- Touches the ground before the tail rotor does when a spraying helicopter lands tail-low.
- Datum: tail rotor shaft, level and 424 mm above the floor; x forward.
- Socket: an upright 10.1 mm bore at x = 22, from 18 to 44 mm below the shaft, in the machine's centre plane.
- A fairing's underside lies about 64 mm below the shaft, with a 12 mm hole under the socket.
- Rotor: radius 195 mm, turning in an upright plane 80 mm to the right.
- The landing skids end 1140 mm ahead of the shaft.
- Worst load: 110 N upward at the tip, when the full machine rocks back at 2 g.
- A bought ribbed plug for 10 x 1 mm tube closes the skid's lower end.
- Grass, mud and chemicals. 200 a year.

The tip has to reach well below the rotor's lowest point, 195 mm under the shaft. I bend one 10 x 2 mm 6061 tube: 62 mm straight, a 31 degree bend of 100 mm radius, then 160 mm slanting aft. Its end lies about 270 mm below the shaft. It touches when the tail drops about 7 degrees; the rotor would touch at about 11.

The straight run fills the 26 mm socket, where it is bonded, and passes the fairing before the bend begins, so a small round hole is enough there.

The tip stands 97 mm behind the socket. With 110 N the moment is 10.7 N m, and the tube's 85 mm³ give about 125 MPa, below the alloy's yield of about 275. The slant lets the tip slide over the ground instead of digging in as the machine moves forward.

Sliding also drags the tip aft, and this sets the wall. With the tail 7 degrees down the tip stands 69 mm behind the socket and 235 mm below it; 110 N upward and half as much drag then give 7.6 + 12.9 = 20.5 N m. A 1 mm wall has only 58 mm³; it would see 353 MPa, and the tube would stay bent. The 2 mm wall brings this down to about 240 MPa.

The plug is made for a 1 mm wall, so the lower end is drilled out from 6 to 8 mm, 10 mm deep. So close to the tip the load has hardly any leverage, and the thinner wall is enough.

The model, in CadQuery:

```python
"""Tail skid. Its origin is the middle of the tube's upper end, 22 mm ahead of the tail rotor shaft and 18 mm below it; x forward, z up."""

import math
import cadquery as cq

TUBE_WALL = 2  # with 1, drag at the tip would leave the tube bent
PLUG_SEAT = (8, 10)  # the lower end's wider bore and its depth, for the plug


def sin(a):
    return math.sin(math.radians(a))


def cos(a):
    return math.cos(math.radians(a))


TAIL_SKID = (62, 31, 100, 160)  # the upright run, the bend's angle and radius, the slanting run

first, angle, radius, last = TAIL_SKID
arc = [(-radius * (1 - cos(t)), -first - radius * sin(t)) for t in (angle / 2, angle)]
tip = (arc[1][0] - last * sin(angle), arc[1][1] - last * cos(angle))

# A centre line from the origin: straight, one bend, straight.
path = cq.Workplane("XZ").lineTo(0, -first).threePointArc(*arc).lineTo(*tip)
d = 10

tube = cq.Workplane("XY").circle(d / 2).circle(d / 2 - TUBE_WALL).sweep(path)

lower_end = cq.Plane(origin=(tip[0], 0, tip[1]), xDir=(0, 1, 0), normal=(-sin(angle), 0, -cos(angle)))
seat = (
    cq.Workplane(lower_end)
    .circle(PLUG_SEAT[0] / 2)
    .extrude(PLUG_SEAT[1], both=True)  # half of it lies outside the tube
)

result = tube.cut(seat)
```
